We need the hub for the drive wheels of a household robot, 200,000 a year. A soft tyre is moulded onto it afterwards: 70 mm outside, 16 mm wide, and at least 5 mm thick outside its tread notches.

Measure from the gear case's face, toward the wheel. The tyre starts at 1.5 mm. A bearing boss, 17 mm in diameter, stands out to 12 mm. Inside its 11 mm mouth lies the bearing at 11 mm; the inner ring is 8.2 mm across and has to be clamped by the hub. The shaft is 6 mm round with four flats, 4.4 mm across, from 10.8 to its end at 15.8, and has an M2.5 thread in that end. Nothing may pass 21 mm, the screw's head included.

The wheel carries 14 N and up to 0.4 N m. Long hair is the enemy: it must not reach the bearing easily.

Hair decides the shape. The hub is dished, so that its middle forms a cup over the bearing boss, 11 mm deep with about 1 mm of air round it. Hair has to travel along that gap before it gets near the bearing.

ABS is stiff enough and is moulded in one piece. A 2 mm web lies next to the gear case, and six ribs, 1.4 mm thick, brace the rim from the open side.

The hole follows the shaft's flats with 0.06 mm of play on each side at the bearing, which its draft narrows to 0.01 mm at the shaft's end. At 0.4 N m the loaded halves of the four flats press with about 10 MPa over 4.8 mm, well below what ABS bears. A short nose, 8.2 mm across, reaches the bearing's inner ring, and the end screw clamps it there.

The rim is 57.4 mm, which leaves 6.3 mm for the tyre, and 5.1 over a bead. This bead, 2 mm wide and 1.2 high, keeps the tyre from walking off sideways and hides the gate.

The model, in CadQuery:

```python
"""Wheel hub. A dished wheel whose cup overlaps the bearing boss as a hair labyrinth.
The gear case's face is at z = 0, and the wheel lies toward -z."""

import math

import cadquery as cq

DRAFT = 0.6  # least draft of the mouldings
HUB_R = 28.7
TYRE_W = 16
WHEEL_IN, WHEEL_BOSS, WHEEL_BEARING = -17.5, -12, -11  # along the axle from the case's face
SHAFT_D = 6
SHAFT_FLAT = 2.2
SHAFT_START = -15.8


def flatted(start, end, clear=0):
    """The wheel shaft at its squares, from start down to end; it narrows that way by the draft."""
    depth = start - end
    r, side = SHAFT_D / 2 + clear, 2 * (SHAFT_FLAT + clear)
    cone = cq.Solid.makeCone(
        r, r - depth * math.tan(math.radians(DRAFT)), depth, cq.Vector(0, 0, start), cq.Vector(0, 0, -1)
    )
    square = cq.Workplane("XY", origin=(0, 0, start)).rect(side, side).extrude(-depth, taper=DRAFT)
    return square.intersect(cq.Workplane(obj=cone))


out, mid = WHEEL_IN + TYRE_W, WHEEL_IN + TYRE_W / 2

# points (radius, z)
profile = [
    (0, WHEEL_IN), (5, WHEEL_IN), (5.1, -14.4), (11.2, -14.4), (11.45, out - 2), (HUB_R - 2.3, out - 2),
    (HUB_R - 2, WHEEL_IN), (HUB_R - 0.1, WHEEL_IN), (HUB_R, mid - 1), (HUB_R + 1.2, mid - 1),
    (HUB_R + 1.2, mid + 1), (HUB_R, mid + 1), (HUB_R - 0.1, out), (9.5, out), (9.25, WHEEL_BOSS - 0.5),
    (4.1, WHEEL_BOSS - 0.5), (4.1, WHEEL_BEARING), (0, WHEEL_BEARING),
]
wheel = cq.Workplane("XZ").polyline(profile).close().revolve(360, (0, 0, 0), (0, 1, 0))

rib_in, rib_out = 10.5, HUB_R - 1
ribs = (
    cq.Workplane("XY", origin=(0, 0, out - 2))
    .polarArray((rib_in + rib_out) / 2, 0, 360, 6)
    .rect(rib_out - rib_in, 1.4)
    .extrude(-14 - (out - 2), taper=DRAFT)
)

bore = cq.Workplane("XY", origin=(0, 0, WHEEL_IN)).circle(2.8 / 2).extrude(WHEEL_BEARING - WHEEL_IN)

result = (
    wheel.union(ribs)
    .cut(flatted(WHEEL_BEARING, SHAFT_START - 0.2, 0.06))
    .cut(bore)
)
```
